This nut holds a turning hose spigot on the end of a pool cleaner, and the owner must be able to undo it with wet hands. Taking the collar it tightens against as zero, the boss has three turns of right-hand trapezoidal thread from 4 to 16 mm: 46.8 mm outside, 43.6 mm at the root, 4 mm pitch, 30 degrees. The spigot's flange, 43 mm across, lies from 31.7 to 34.2 mm and must stay free to turn; above it the spigot is 39 mm across. A pull on the hose brings 150 N along the axis. Sun and chlorinated water are constant. The maker can't unscrew cores from a mould but has a lathe. He makes 30,000 a year.

With no unscrewing core, a thread some 1.4 mm deep can't leave the mould, since it would tear as it strips. I mould the nut in PP with a plain, slightly tapered bore, and cut the thread on the lathe. The PP is a UV-stabilised grade that bears chlorinated water, since plain PP turns brittle in the sun. A relief 6 mm long behind the thread gives the tool room to run out.

The threads overlap by about 1.2 mm. Over the two and a half turns that engage below the relief that is some 430 mm², so 150 N gives only 0.35 MPa.

The inner shoulder lies at 35 mm, which leaves the flange 0.8 mm of end play when the nut is home on the collar. The room round the flange is 43.7 mm across and the spigot's opening 39.5 mm.

Outside, the nut is 38 mm long and narrows from 56 to 49 mm. Twelve flutes give wet fingers a hold. They begin above the rim, which stays a full ring, and leave about 1.8 mm of wall at the relief.

CAD program (build123d, mm):

```python
"""Swivel nut."""

import math
from build123d import *

LEAST_DRAFT = 0.6
WALL = 3
PLAY = 0.25
LEAD_IN = 0.5
THREAD_ROOT, THREAD_DEPTH, THREAD_PITCH, THREAD_TURNS, THREAD_FOOT, THREAD_ANGLE = 43.6, 1.6, 4, 3, 2.2, 30
NUT_GROOVE_W, NUT_THREAD_L, RELIEF_L, RELIEF_D = 1.8, 14, 6, 47.5
FLANGE_D = 43
NUT_PLAY = 0.25
FLANGE_PLAY = 0.35
NUT_L, NUT_D, NUT_WAIST_D, NUT_TOP_D, NUT_ROUND = 38, 56, 53.5, 49, 4
FLUTES, FLUTE_R, FLUTE_START, FLUTE_FLOOR, FLUTE_SLOPE = 12, 4.5, 12, 26.3, 5.5
SPIGOT_D = 39


def tan(angle):
    return math.tan(math.radians(angle))


THREAD_D = THREAD_ROOT + 2 * THREAD_DEPTH
THREAD_CREST = THREAD_FOOT - 2 * THREAD_DEPTH * tan(THREAD_ANGLE / 2)
NUT_THREAD_D = THREAD_D + 2 * NUT_PLAY
NUT_GROOVE_Z = (NUT_GROOVE_W - THREAD_CREST) / 2 + NUT_PLAY * tan(THREAD_ANGLE / 2) - 0.05 - THREAD_PITCH


def thread(d, crest, start, turns, draft=0):
    """The turns of the swivel's stub trapezoidal right-hand thread about z: the body's ridge, or the nut's groove."""
    r, root, flank = d / 2, THREAD_ROOT / 2, (d - THREAD_ROOT) / 2 * tan(THREAD_ANGLE / 2)
    top, foot = crest / 2, crest / 2 + flank
    with BuildPart() as turn:
        with BuildSketch(Plane.XZ):
            with Locations((0, start)):
                Polygon((root - LEAD_IN, -foot), (root, -foot), (r - crest * tan(draft), -top), (r, top), (root, foot), (root - LEAD_IN, foot), align=None)
        sweep(path=Edge.make_helix(THREAD_PITCH, THREAD_PITCH, root, center=(0, 0, start)), is_frenet=True)
    return [Pos(0, 0, k * THREAD_PITCH) * turn.part for k in range(turns)]


def nut_blank():
    neck, shoulder, room, mouth = SPIGOT_D / 2 + PLAY, NUT_L - WALL, FLANGE_D / 2 + FLANGE_PLAY, NUT_THREAD_D / 2 + LEAD_IN
    bore = room + shoulder * tan(LEAST_DRAFT)
    with BuildPart() as flute:
        with BuildSketch(Plane.XZ):
            with Locations((0, NUT_L / 2)):
                SlotCenterToCenter(NUT_L, 2 * FLUTE_R, rotation=90)
            split(bisect_by=Plane.YZ)
        revolve()
    with BuildPart() as nut:
        with BuildSketch(Plane.XZ) as profile:
            with BuildLine():
                ThreePointArc((NUT_D / 2, 0), (NUT_WAIST_D / 2, NUT_L / 2), (NUT_TOP_D / 2, NUT_L))
                Polyline((NUT_TOP_D / 2, NUT_L), (neck, NUT_L), (neck, shoulder + 0.3), (neck + 0.3, shoulder), (room, shoulder), (bore, mouth - bore), (mouth, 0), (NUT_D / 2, 0))
            make_face()
            fillet([v for v in profile.vertices() if abs(v.Y - shoulder) < 0.01 and v.X > neck + 1], FLANGE_PLAY)
            fillet(profile.vertices().group_by(Axis.Y)[-1].sort_by(Axis.X)[-1], NUT_ROUND)
        revolve()
        with PolarLocations(FLUTE_FLOOR + FLUTE_R, FLUTES):
            with Locations(Pos(0, 0, FLUTE_START) * Rot(0, -FLUTE_SLOPE, 0)):
                add(flute.part, mode=Mode.SUBTRACT)
    return nut.part


with BuildPart() as nut:
    add(nut_blank())
    # Relief and thread, too deep to strip off a core and so cut on the lathe
    with Locations((0, 0, NUT_THREAD_L + RELIEF_L / 2)):
        Cylinder(RELIEF_D / 2, RELIEF_L, mode=Mode.SUBTRACT)
    for turn in thread(NUT_THREAD_D, NUT_GROOVE_W, NUT_GROOVE_Z, THREAD_TURNS + 2):
        add(turn, mode=Mode.SUBTRACT)

result = nut.part
```
